Design the member that lets a fork-lift carry a 300 kg palletizing cell and that supports its deck. Two are used side by side, centres 320 mm apart; a gearmotor 90 mm wide hangs midway between them. Forks of 100 × 40 mm enter from the rear.

Lengths run from the front end. Steel cross bars, 80 mm wide, are welded underneath with centres at 40 and 1,185 mm. A 12 mm deck, 1,300 mm long, lies on top, held by M6 screws on the member's centreline at 125, 425, 645, 905 and 1,245 mm. The deck's top is to be 174 mm above the floor, the cross bars' top 82 mm. Count on half the cell's weight at mid-span. We need 80 a year.

The heights leave 174 − 12 − 82 = 80 mm, so stock rectangular tube of 180 × 80 × 5 mm fits exactly. Inside, 170 × 70 mm takes the forks easily. They lift against the top wall, though, and countersunk deck screws of 18 mm, sunk by 0.25 mm, would stand in by 18.25 − 12 − 5 = 1.25 mm and carry the cell on their ends. The deck must therefore be held by M6 × 16 screws, which end 0.75 mm short of the wall's inner face. Between the pair, 140 mm remains for the gearmotor, 25 mm on each side.

S235 welds readily to the cross bars. Half the cell at mid-span of 1,145 mm gives 1,470 N × 1.145 / 4 = 420 N m. The section modulus is about 70,000 mm³, so the stress is 6 MPa. The size comes from the forks, not from strength.

The tube is sawn to 1,300 mm, as long as the deck. Five M6 threads are tapped straight through the top wall, which gives these screws about four turns each and saves nuts deep inside the tube. Both ends are dressed and broken by 0.4 mm.

CAD program (FreeCAD, mm):

```python
"""Fork tube. x runs from front to rear, with x = 0 lying 5 mm behind the front end; z = 0 is at mid-height."""

import FreeCAD as App
import Part
from FreeCAD import Vector

BASE, BASE_X = (1300, 500), -5
FORK_TUBE = (180, 80, 5)
EDGE_BREAK = 0.4                            # on the cut edges of what is too large or too heavy to be tumbled
DECK_SCREWS_X = (120, 420, 640, 900, 1240)


def break_edges(shape, axis):
    """Chamfers all edges of the first and the last face along this axis."""
    faces = sorted(shape.Faces, key=lambda f: f.CenterOfMass.dot(axis))
    return shape.makeChamfer(EDGE_BREAK, faces[0].Edges + faces[-1].Edges)


def fork_tube_holes():
    height, wall = FORK_TUBE[1:]
    over = 0.3      # the tool starts above the face
    return [Part.makeCylinder(6 / 2, wall + 2 * over, Vector(x, 0, height / 2 - wall - over))
            for x in DECK_SCREWS_X]


def rounded_bar(width, height, radius):
    length = BASE[0]
    bar = Part.makeBox(length, width, height, Vector(BASE_X, -width / 2, -height / 2))
    return bar.makeFillet(radius, [e for e in bar.Edges if abs(e.Length - length) < 1e-4])


width, height, wall = FORK_TUBE
tube = rounded_bar(width, height, 2 * wall).cut(rounded_bar(width - 2 * wall, height - 2 * wall, wall))
tube = break_edges(tube, Vector(1, 0, 0))
tube = tube.cut(fork_tube_holes())

result = tube
Part.show(result)
```
